- Measures depth on a 150 mm caliper: it moves with the slider and comes out of the beam's tail.
- Datum: the tail face. Shut, the rod's tip is flush with it.
- It runs in a groove in the beam's back, 4.2 wide and 1.1 deep, which starts 176 mm from the tail. The slider's floor and an end plate cover parts of the groove.
- Fixed to that floor by two 1.2 mm rivets on the groove's centreline, 170 and 164 mm from the tail. Nothing may stand proud in the groove.
- Travel 150 mm. It enters holes from 5 mm, and must reach the bottom beside a filleted corner.
- Light hand force at the tip; tip hardness at least 45 HRC.
- Coolant, wiped and oiled.
- 50,000 a year.

The groove settles the section: 3.6 × 0.91 mm, with 0.3 mm free at each side and 0.19 in depth. It is 3.7 mm across its corners, so it enters a 5 mm hole. The length is 173 mm, which takes in both rivets and stays within the groove.

Over the last 6 mm the tip narrows to 2 mm on one side, to clear a fillet in the work. The rivet holes are countersunk to 2.1 mm, so the set heads lie flush.

A slender rod must spring back when bent, so it is blanked from hard stainless 301, which also resists coolant. Its tip is ground after riveting. Strip of about 44 HRC would fall 1 HRC short of the hardness asked, so it is ordered in a harder temper, rolled to at least 1,500 MPa (about 46 HRC), with 45 HRC as its guaranteed minimum. Fully out, it can bow under π² × 190,000 × 0.226 / (4 × 150²) = 4.7 N, so it needs a light touch.

The part in CadQuery (millimetres):

```python
"""Depth rod. x runs from its riveted end to its tip, which at x = 173 is flush with the beam's tail; z = 0 lies on the slider's floor.

ROD_X and RIVET_XS are counted from the beam's other end, 230 mm from the tail.
Material: stainless 301 strip, rolled to at least 1,500 MPa, with at least 45 HRC guaranteed.
"""

import cadquery as cq

BEAM_L = 230
CORNER_R = 0.5  # for the blanking punch
ROD_X, ROD_W, ROD_T = 57, 3.6, 0.91
ROD_TIP_L, ROD_TIP_W = 6, 2
RIVET_XS, RIVET_HEAD = (60, 66), 2.1
RIVET_D = 1.3  # the holes, which the 1.2 rivets swell to fill
ROD_L = BEAM_L - ROD_X
ROD_OUTLINE = [(0, -ROD_W / 2), (ROD_L, -ROD_W / 2), (ROD_L, ROD_TIP_W - ROD_W / 2),
               (ROD_L - ROD_TIP_L, ROD_TIP_W - ROD_W / 2), (ROD_L - ROD_TIP_L - ROD_TIP_W, ROD_W / 2), (0, ROD_W / 2)]


rod = (
    cq.Workplane("XY")
    .polyline(ROD_OUTLINE)
    .close()
    .extrude(ROD_T)
    .edges("|Z").edges("<X")
    .fillet(CORNER_R)
    .edges(cq.selectors.BoxSelector(
        (ROD_L - ROD_TIP_L - ROD_TIP_W - 1, -ROD_W, ROD_T / 4),
        (ROD_L - ROD_TIP_L + 1, ROD_W, 3 * ROD_T / 4),
    ))
    .fillet(2 * CORNER_R)
    .faces(">Z")
    .workplane(origin=(0, 0, 0))
    .pushPoints([(x - ROD_X, 0) for x in RIVET_XS])
    .cskHole(RIVET_D, RIVET_HEAD, 90)
)

result = rod
```
